Please design the connection between a robot's shoulder housing and its tubular upper arm; 600 a year.

Take the housing's end face as zero. The housing is 130 mm across there, with a 110 H8 bore, twelve M4 threads on a 120 circle (the first at 15°) and a 3 mm dowel at 30° that stands 4 mm proud. The arm tube begins at 8.5 mm. It is also 130 across, and its 110 H8 socket is 21 mm deep. Twelve countersunk holes for M4 go radially through its wall, 7.5 mm from its end, the first at 0°.

A bundle of wires with its plugs runs through the middle. The shoulder turns across the arm's length, so a hard stop bends this connection with 250 N m. Splashes and polishing dust reach the outside. The tube can go on after the connection is fixed to the housing, and need not come off again.

Bending decides this one, so the load should spread round the full circle. A ring with a spigot does that. It is turned from 6061 tube, which saves boring out a solid bar, and anodised except where it is bonded.

- A 3 mm pilot, 109.88 mm across, centres it in the housing.
- The flange fills the 8.5 mm gap and is flush at 130 mm. Twelve M4 heads sink into it and the tube then covers them. At 250 N m the most loaded screw takes about 4 × 250 / (12 × 0.12) = 700 N.
- The spigot is 109.9 mm across and 18 mm long, with room for epoxy. Bending shears the bond at about 250,000 / (π × 55² × 18) = 1.5 MPa.
- Twelve radial M4 threads hold the tube in line while the epoxy cures. The spigot's 6 mm wall gives them depth.
- The 98 mm bore leaves the middle free for plugs.

The model, in CadQuery:

```python
"""Shoulder link ring."""

import math
import cadquery as cq

CLEAR = 4.5
COUNTERBORE = 7.5
LEAD = 0.4  # lead-in chamfer
RING = 8.5  # width of a bright ring
PILOT_LENGTH, FACE_PLAY = 3, 0.12  # the play allows for a milled bore
FACE_SCREWS = 12
DOWEL, DOWEL_LENGTH, DOWEL_ANGLE = 3, 8, 30
OD, PCD, PILOT, FACE_M = 130, 120, 110, 4
LINK_M, LINK_PLAY = 4, 0.1  # radial screws, which clock the tube and hold it while the epoxy cures, and the room for the epoxy
SPIGOT_WALL = 6
SPIGOT, LENGTH, SCREW_Z, LINK_SCREWS = 110, 18, 7.5, 12

bore = SPIGOT / 2 - SPIGOT_WALL
spigot = (SPIGOT - LINK_PLAY) / 2
pilot = (PILOT - FACE_PLAY) / 2
top = RING + LENGTH

section = [
    (bore + 1, -PILOT_LENGTH),
    (pilot - LEAD, -PILOT_LENGTH),
    (pilot, -PILOT_LENGTH + LEAD),
    (pilot, 0),
    (OD / 2 - LEAD, 0),
    (OD / 2, LEAD),
    (OD / 2, RING - LEAD),
    (OD / 2 - LEAD, RING),
    (spigot, RING),
    (spigot, top - 0.8),
    (spigot - 0.8, top),
    (bore + 1, top),
    (bore, top - 1),
    (bore, -PILOT_LENGTH + 1),
]
piece = cq.Workplane("XZ").polyline(section).close().revolve(360, (0, 0, 0), (0, 1, 0))

# counterbored face screws, half a step off the x axis
piece = (
    piece.copyWorkplane(cq.Workplane("XY", origin=(0, 0, RING)))
    .polarArray(PCD / 2, 180 / FACE_SCREWS, 360, FACE_SCREWS)
    .cboreHole(CLEAR, COUNTERBORE, FACE_M + 0.5)
)

# blind dowel hole, which ends in the drill's point
r, deep = (DOWEL + 0.1) / 2, DOWEL_LENGTH / 2 + 1
dowel_hole = (
    cq.Workplane("XZ")
    .polyline([(0, -1), (r, -1), (r, deep), (0, deep + r / math.tan(math.radians(70)))])
    .close()
    .revolve(360, (0, 0, 0), (0, 1, 0))
    .translate((PCD / 2, 0, 0))
    .rotate((0, 0, 0), (0, 0, 1), DOWEL_ANGLE)
)
piece = piece.cut(dowel_hole)

# radial threads in the spigot
screw_hole = (
    cq.Workplane("YZ", origin=(bore - 1, 0, RING + SCREW_Z))
    .circle(LINK_M / 2)
    .extrude(SPIGOT_WALL + 2)
)
for k in range(LINK_SCREWS):
    piece = piece.cut(screw_hole.rotate((0, 0, 0), (0, 0, 1), k * 360 / LINK_SCREWS))

result = piece
```
